Datum: floor level on the turning axis, X to the rear, mm.
- Fixed foot of a palletizing arm, on concrete with M20 anchors, within 1,000 × 800.
- Turning reducer: seat 216 up, spigot 400, flange 476, twelve M16 on 440. It reaches down to 116 and runs in grease that the base holds.
- Cable tube on the axis: 90 press fit from 76 to 96 up, under a 98 collar. Cables enter below.
- Stop block: foot 176 × 60, seat 165 up and 284 to one side; two M16 140 apart, two 20 dowels 50 apart. It takes 125 kN along X, either way, 120 above its seat.
- Connector plate 340 × 150: upright at X 500, centre 85 up, six M6.
- Covers 100 high × 140: 316 out on both sides, centres 72 up, four M5 each. The one at +Y carries the encoders' battery on its inside.
- In front, at X -250: an M6 grease nipple 122 up, and a 10 pin 192 up that sets the turning axis's zero.
- Cable clamp: four M5 on 100 × 46, at X 160, facing down at 76.
- Loads: 20 kN m tilt, 9.8 kN m turning.
- Indoors; 400 a year.

The base must carry tilt into the floor and keep grease and cables apart. I choose a ductile iron sand casting, because one core can shape both rooms and the connector box.

A 20 mm floor at 96 mm height divides them. The reducer ends 20 mm above it, and the cable tube is pressed through it. Below, the cable room opens to the connector plate and the side cover at +Y. The pocket behind the other cover is walled off from it.

Eight anchor holes of 22 mm stand on 560 × 450 and 380 × 620 mm, in feet 45 mm thick. Their milled seats are 40 mm wide: on 32 mm, enough for a screw's head, the 37 mm washer under an M20 nut would overhang by 2.5 mm all round and rest on the cast rim. At 20 kN m the worst anchor pulls about 20,000 × 0.28 / (4 × 0.28² + 4 × 0.19²) = 12 kN with the tilt to the front, and about 14 kN on the diagonal.

The stop block's dowels sit in blind reamed holes. If they share 125 kN evenly over 20 × 20 mm each, the iron sees 156 MPa.

The underside, reducer seat and other mounting faces are milled, with 3 mm of stock on most of them. The cable clamp's seat stays as cast, and so do the tops of the feet round the anchors' seats, where a transport skid is screwed on.

The part in build123d (millimetres):

```python
"""Base."""

import math
from collections import namedtuple
from functools import cache
from build123d import *

def polar(radius, angle, centre=(0, 0)):
    return centre[0] + radius * math.cos(math.radians(angle)), centre[1] + radius * math.sin(math.radians(angle))


DRAFT = 1.5
STOCK = 3  # on machined faces of castings
PITCH = {3: 0.5, 4: 0.7, 5: 0.8, 6: 1, 8: 1.25, 10: 1.5, 12: 1.75, 16: 2, 20: 2.5}
CLEARANCE = {3: 3.4, 4: 4.5, 5: 5.5, 6: 6.6, 8: 9, 10: 11, 12: 13.5, 16: 17.5, 20: 22}
HEAD = {3: 5.5, 4: 7, 5: 8.5, 6: 10, 8: 13, 10: 16, 12: 18, 16: 24, 20: 30}  # ISO 4762
DRILL_POINT, JIG_POINT = 140, 118
REAM_ROOM = 0.6  # drilled beyond the end of a reamed hole
LEAD_IN = 0.8
DOWEL, DOWEL_ROOM = (8, 20), 0.5  # ISO 2338; half of it stands in each piece
Bolts = namedtuple("Bolts", "d length grip spots")


def circle_of(radius, count, first=0):
    return tuple(polar(radius, first + 360 * k / count) for k in range(count))


def corners_of(width, height):
    return tuple((x * width / 2, y * height / 2) for x, y in ((1, 1), (-1, 1), (-1, -1), (1, -1)))


def up(x, y, z, turn=0):
    return Pos(x, y, z) * Rot(0, 0, turn)


def down(x, y, z, turn=0):
    return up(x, y, z, turn) * Rot(180, 0, 0)


def sideways(x, y, z, angle):
    """A face whose normal lies in the XY plane at that angle; its own Y is the piece's Z."""
    return up(x, y, z, angle + 90) * Rot(90, 0, 0)


BASE_TOP = 216
SLEW_FLANGE = 476
SLEW_THICK = 30
SLEW_BODY = 400
SLEW_CASE_BOLTS = Bolts(16, 60, SLEW_THICK, circle_of(220, 12, 15))
TUBE = 90
TUBE_COLLAR = 98
GREASE_FLOOR = 96
COVER, COVER_RADIUS, COVER_THICK = (100, 140), 22, 2
COVER_BOLTS = Bolts(5, 12, COVER_THICK, corners_of(76, 116))
COVER_WINDOW = (64, 100)
CLAMP_THICK = 2
CLAMP_BOLTS = Bolts(5, 8, CLAMP_THICK, corners_of(100, 46))
ZERO_PIN = 10
FOOT_PLATE, SKIRT_TOP, SKIRT_REACH, BOX_END, BOX_HALF = 45, 165, 313, 500, 180
ANCHORS = Bolts(20, 80, FOOT_PLATE, corners_of(560, 450) + corners_of(380, 620))
BASE_COVERS = [sideways(0, y * (SKIRT_REACH + 3), 72, 90 * y) * Rot(0, 0, 90) for y in (-1, 1)]
FOOT_THREADS = ((222, 272, 16), (258, 268, 8), (238, 248, 8))  # on each foot, for a jacking screw and a transport skid
DOG_AT = up(0, 29 - SKIRT_REACH, SKIRT_TOP)
DOG_FOOT = 176
DOG_BOLTS, DOG_DOWELS = Bolts(16, 50, 22, ((-70, 0), (70, 0))), ((-25, 0), (25, 0))
STOP_DOWEL = (20, 40)
BASE_ZERO = sideways(-250, 0, 192, 180)
PANEL, PANEL_THICK = (340, 150), 5
PANEL_AT = sideways(BOX_END, 0, 85, 0)
PANEL_BOLTS = Bolts(6, 16, PANEL_THICK, corners_of(316, 130) + ((0, 65), (0, -65)))
BASE_CLAMP = down(160, 0, GREASE_FLOOR - 20, 90)  # keeps the cables' twist off the connector plate, and is reached through the panel's opening
BATTERY_WINDOW = (78, 108)


def belt(*rounds):
    """An outline drawn counterclockwise round circles (x, y, radius); a negative radius is a hollow curve."""
    if len(rounds) == 1:
        return Face(Wire.make_circle(rounds[0][2], Plane((*rounds[0][:2], 0))))
    lines = []
    for (x0, y0, r0), (x1, y1, r1) in zip(rounds, rounds[1:] + rounds[:1]):
        normal = math.degrees(math.atan2(y1 - y0, x1 - x0) - math.acos((r0 - r1) / math.hypot(x1 - x0, y1 - y0)))
        lines.append(Edge.make_line(polar(r0, normal, (x0, y0)), polar(r1, normal, (x1, y1))))
    arcs = [Edge.make_tangent_arc(a @ 1, a % 1, b @ 0) for a, b in zip(lines, lines[1:] + lines[:1])]
    return Face(Wire([edge for pair in zip(lines, arcs) for edge in pair]))


def disc(d, at=(0, 0)):
    return belt((*at, d / 2))


def oblong(width, height, radius, at=(0, 0)):
    return belt(*[(at[0] + x, at[1] + y, radius) for x, y in corners_of(width - 2 * radius, height - 2 * radius)])


def slab(outline, z0, z1, edge=0, draft=DRAFT):
    """The outline drawn from z0 to z1 with draft, and its far edge rounded."""
    way = 1 if z1 > z0 else -1
    sketch = Pos(0, 0, z0) * (outline if outline.normal_at().Z * way > 0 else -outline)
    with BuildPart() as block:
        extrude(sketch, abs(z1 - z0), taper=draft)
        if edge:
            fillet(block.faces().sort_by(Axis.Z)[-1 if way > 0 else 0].edges(), edge)
    return block.part


def barrel(d, z0, z1, at=(0, 0)):
    return Solid.make_cylinder(d / 2, abs(z1 - z0), Plane((*at, min(z0, z1))))


def turned(profile):
    """A solid of revolution about Z from its corners (diameter, z)."""
    with BuildPart() as piece:
        with BuildSketch(Plane.XZ):
            Polygon(*[(d / 2, z) for d, z in profile], align=None)
        revolve(axis=Axis.Z)
    return piece.part


Cut = namedtuple("Cut", "kind place size depth")


def faced(place, size, stock=2 * STOCK):
    return [Cut("face", place, size, stock)]


def bored(place, d, depth):
    return [Cut("bore", place, d, depth)]


def reamed(place, d, depth):
    return [Cut("ream", place, d, depth)]


def doweled(place, spots, dowel=DOWEL, slip=0):
    return [cut for spot in spots for cut in reamed(place * Pos(spot), dowel[0] + slip, dowel[1] / 2 + DOWEL_ROOM)]


def threaded(place, d, depth):
    return [Cut("tap", place, d, depth)]


def thread_depth(bolts):
    return math.ceil(bolts.length - bolts.grip + 2 * PITCH[bolts.d])


def tapped(place, bolts, depth=None):
    """The threads for a set of screws."""
    return [Cut("tap", place * Pos(spot), bolts.d, depth or thread_depth(bolts)) for spot in bolts.spots]


def cleared(place, bolts, past=0):
    """The clearance holes for a set of screws, in the piece that they clamp."""
    return [Cut("drill", place * Pos(*spot, bolts.grip), CLEARANCE[bolts.d], bolts.grip + past) for spot in bolts.spots]


def spot_faced(place, bolts, stock=2 * STOCK, room=2):
    return [Cut("spot", place * Pos(*spot, bolts.grip), HEAD[bolts.d] + room, stock) for spot in bolts.spots]


def tap_drill(cut):
    """Diameter and depth of the hole under a thread."""
    return round(cut.size - PITCH[cut.size], 1), cut.depth + 2 * PITCH[cut.size]


def drill_tip(d, point=DRILL_POINT):
    return d / 2 / math.tan(math.radians(point / 2))


def point_before_reaming(d):
    """Large reamed holes are drilled with the jig's twist drills."""
    return JIG_POINT if d > 10 else DRILL_POINT


@cache
def cutter(kind, size, depth):
    if kind in ("face", "spot", "pocket"):
        return slab(oblong(*size) if isinstance(size, tuple) else disc(size), 0, -depth if kind == "pocket" else depth, draft=0)
    if kind == "bore":
        return turned([(0, 0), (size + 2 * LEAD_IN, 0), (size, -LEAD_IN), (size, -depth), (0, -depth)])
    if kind == "drill":
        return turned([(0, 1), (size, 1), (size, -depth), (0, -depth - drill_tip(size))])
    if kind == "ream":
        return turned([(0, 1), (size, 1), (size, -depth), (size - 0.3, -depth), (size - 0.3, -depth - REAM_ROOM), (0, -depth - REAM_ROOM - drill_tip(size - 0.3, point_before_reaming(size)))])
    core, deep = tap_drill(Cut(kind, None, size, depth))
    return turned([(0, 1), (size, 1), (size, -depth), (core, -depth), (core, -deep), (0, -deep - drill_tip(core))])


def cored(d, z0, z1, at=(0, 0)):
    """The cast hole for a bore of that size."""
    return barrel(d - 2 * STOCK, z0, z1, at)


def boss(place, outline, height, root=12):
    """A raised seat with stock on it, drawn up from root below its finished face."""
    return place * slab(outline, -root, height, 1.5, 3)


NIPPLE = 6
SLEW_FILL = sideways(-250, 0, 122, 180)


@cache
def base_casting():
    column = SLEW_FLANGE / 2
    skirt = belt((145, 20 - SKIRT_REACH, 22), (215, -215, -50), (column - 10, -100, 20), (column - 10, 100, 20), (215, 215, -50), (145, SKIRT_REACH - 20, 22),
                 (-145, SKIRT_REACH - 20, 22), (-215, 215, -50), (10 - column, 100, 20), (10 - column, -100, 20), (-215, -215, -50), (-145, 20 - SKIRT_REACH, 22))
    corner = belt((290, 170, 30), (280, 235, 45), (195, 310, 45), (125, 310, 22), (110, 150, 22))
    with BuildPart() as base:
        add(slab(disc(2 * column + 10), -STOCK, BASE_TOP + STOCK, 3))
        add(slab(skirt, -STOCK, SKIRT_TOP, 6))
        add(slab(oblong(BOX_END - 140 + 4 * STOCK, 2 * BOX_HALF + 2, 16, ((BOX_END + 140) / 2, 0)), -STOCK, SKIRT_TOP + 6, 8, 1.2))
        pad = slab(corner, -STOCK, FOOT_PLATE + STOCK, 5)
        pads = [pad, pad.mirror(Plane.YZ)]
        add(pads + [each.mirror(Plane.XZ) for each in pads])
        add([boss(place, oblong(COVER[0] + 8, COVER[1] + 8, COVER_RADIUS), STOCK, 14) for place in BASE_COVERS])
        add([boss(place, disc(30), STOCK, 16) for place in (SLEW_FILL, BASE_ZERO)])
        well = belt((136, 32 - SKIRT_REACH, 16), (142, -226, 14), (0, 0, -column - 6), (-142, -226, 14), (-136, 32 - SKIRT_REACH, 16))
        add([Rot(0, 0, turn) * slab(well, SKIRT_TOP + 1, SKIRT_TOP - 36, 4, 2) for turn in (0, 180)], mode=Mode.SUBTRACT)
        add(boss(DOG_AT, oblong(DOG_FOOT + 10, 50, 10), STOCK, 44))
        # grease room above, cable room below, a pocket behind each cover, and the ways from the cable room to the +Y pocket and the connector box
        add(turned([(0, BASE_TOP + 10), (SLEW_BODY - 6, BASE_TOP + 10), (SLEW_BODY - 6, BASE_TOP - 12), (SLEW_BODY + 6, BASE_TOP - 13.5), (SLEW_BODY + 6, 160), (SLEW_BODY + 36, 140),
                    (SLEW_BODY + 36, GREASE_FLOOR + 10), (SLEW_BODY + 16, GREASE_FLOOR), (TUBE_COLLAR + 20, GREASE_FLOOR), (TUBE_COLLAR + 12, GREASE_FLOOR + STOCK), (0, GREASE_FLOOR + STOCK)]), mode=Mode.SUBTRACT)
        add(slab(disc(2 * column - 36), -10, GREASE_FLOOR - 20, 10), mode=Mode.SUBTRACT)
        add(cored(TUBE, 0, BASE_TOP), mode=Mode.SUBTRACT)
        add([Rot(0, 0, turn) * slab(belt((128, 34 - SKIRT_REACH, 16), (134, -228, 12), (0, 0, -column - 4), (-134, -228, 12), (-128, 34 - SKIRT_REACH, 16)), -10, SKIRT_TOP - 52, 4) for turn in (0, 180)], mode=Mode.SUBTRACT)
        add(slab(belt((BOX_END - 35, 28 - BOX_HALF, 15), (BOX_END - 35, BOX_HALF - 28, 15), (226, BOX_HALF - 28, 15), (0, 0, -column), (226, 28 - BOX_HALF, 15)), -10, SKIRT_TOP - 8, 8, 1.2), mode=Mode.SUBTRACT)
        add(slab(oblong(140, 170, 14, (240, 0)), -10, GREASE_FLOOR - 22, 10), mode=Mode.SUBTRACT)
        add(PANEL_AT * slab(oblong(PANEL[0] - 40, PANEL[1] - 38, 10), 10, -30, draft=0), mode=Mode.SUBTRACT)
        add([place * slab(oblong(*window, 16), 10, -30, draft=0) for place, window in zip(BASE_COVERS, (COVER_WINDOW, BATTERY_WINDOW))], mode=Mode.SUBTRACT)
        add(slab(oblong(60, 56, 10, (0, column - 6)), -10, 45, 8), mode=Mode.SUBTRACT)
    return base.part


def base_cuts():
    top, floor = up(0, 0, BASE_TOP), up(0, 0, GREASE_FLOOR)
    cuts = faced(down(90, 0, 0), (900, 780, 40)) + faced(top, SLEW_FLANGE + 30) + bored(top, SLEW_BODY, 14) + tapped(top, SLEW_CASE_BOLTS)
    cuts += faced(floor, TUBE_COLLAR + 24) + bored(floor, TUBE, 22) + spot_faced(Pos(), ANCHORS, room=10) + cleared(Pos(), ANCHORS, 1)  # seats of 40 for the nuts' washers, which are 37 wide
    cuts += faced(PANEL_AT, (PANEL[0] + 60, PANEL[1] + 60, 32), 9) + tapped(PANEL_AT, PANEL_BOLTS) + tapped(BASE_CLAMP, CLAMP_BOLTS)
    cuts += faced(DOG_AT, (DOG_FOOT + 24, 60, 12)) + tapped(DOG_AT, DOG_BOLTS) + doweled(DOG_AT, DOG_DOWELS, STOP_DOWEL)
    for place in BASE_COVERS:
        cuts += faced(place, (COVER[0] + 20, COVER[1] + 20, 12)) + tapped(place, COVER_BOLTS)
    cuts += [cut for x, y, d in FOOT_THREADS for spot in corners_of(2 * x, 2 * y) for cut in threaded(up(*spot, FOOT_PLATE + STOCK), d, FOOT_PLATE + 8 if d > 10 else 2 * d)]
    return cuts + [Cut("spot", place, 34, 2 * STOCK) for place in (SLEW_FILL, BASE_ZERO)] + threaded(SLEW_FILL, NIPPLE, 36) + reamed(BASE_ZERO, ZERO_PIN, 12)


blank = base_casting()
cuts = base_cuts()

with BuildPart() as piece:
    add(blank)
    for cut in cuts:
        if cut.kind == "face":
            add(cut.place * cutter(cut.kind, cut.size, cut.depth), mode=Mode.SUBTRACT)
    for kinds in (("pocket", "spot"), ("bore",), ("drill", "ream", "tap")):
        tools = [cut.place * cutter(cut.kind, cut.size, cut.depth) for cut in cuts if cut.kind in kinds]
        if tools:
            add(tools, mode=Mode.SUBTRACT)

result = piece.part
```
